When a prosthetic thumb is knocked, a slip clutch on its swing drive gives way. The pinion, of stainless steel, is squeezed between a screw's head and this plate.

- The plate turns with a brass hub: a 4.95 mm spigot with two flats, 4.0 mm apart. It must slide along the spigot so that the springs can push it.
- Behind it are two disc springs, 10 mm across, with 209 N; the outer edge of one bears on the plate.
- In front is the pinion's flat back, with a 5 mm bore.
- The clutch must slip at 0.27 N m. The screw's head provides 0.11 of this, the plate the rest, at a friction of about 0.18.
- It must slip smoothly, without seizing, after months at rest.

150 are needed a year.

The plate's share is 0.16 N m. At 209 N and a friction of 0.18 that needs an effective radius of 4.2 mm, so the plate is 10.5 mm across, a little more than the spring whose edge loads it.

It rubs on stainless steel, and stainless on stainless would seize. Nickel silver is a copper alloy that slides on it, is hard enough for the flats and does not rust. The blank is cut by laser from 1.2 mm sheet, its bore is broached, and its rim is hobbed in a stack with 33 fine teeth of module 0.3.

The bore is 5.0 mm with flats 4.05 mm apart, so it slides on the spigot with 0.05 mm of play. The torque presses on half of each flat with about 81 N, a mean of 46 MPa over 1.46 by 1.2 mm, which both the plate and the brass bear.

CAD program (CadQuery, mm):

```python
"""Clutch plate. Serrated friction plate behind the pinion; it slides on the flats of the hub."""

import math
import cadquery as cq

PINION_BORE = 5.0
PLATE_D, PLATE_T, PLATE_TEETH, PLATE_MODULE, PLATE_FLATS = 10.5, 1.2, 33, 0.3, 4.05

depth = 2.25 * PLATE_MODULE
flank = [(0.1, 0.44), (-PLATE_MODULE, math.pi * PLATE_MODULE / 4), (-depth, 0.15)]
gap = (
    cq.Workplane("XY")
    .polyline(flank + [(x, -y) for x, y in flank[::-1]])
    .close()
    .extrude(PLATE_T)
    .val()
)
gaps = (
    cq.Workplane("XY")
    .polarArray(PLATE_D / 2, 180 / PLATE_TEETH, 360, PLATE_TEETH)
    .eachpoint(lambda loc: gap.moved(loc))
)

bore = (
    cq.Workplane("XY")
    .circle(PINION_BORE / 2)
    .extrude(PLATE_T)
    .intersect(cq.Workplane("XY").rect(PLATE_FLATS, PLATE_D).extrude(PLATE_T))
)

plate = cq.Workplane("XY").circle(PLATE_D / 2).extrude(PLATE_T).cut(gaps).cut(bore)

result = plate
```
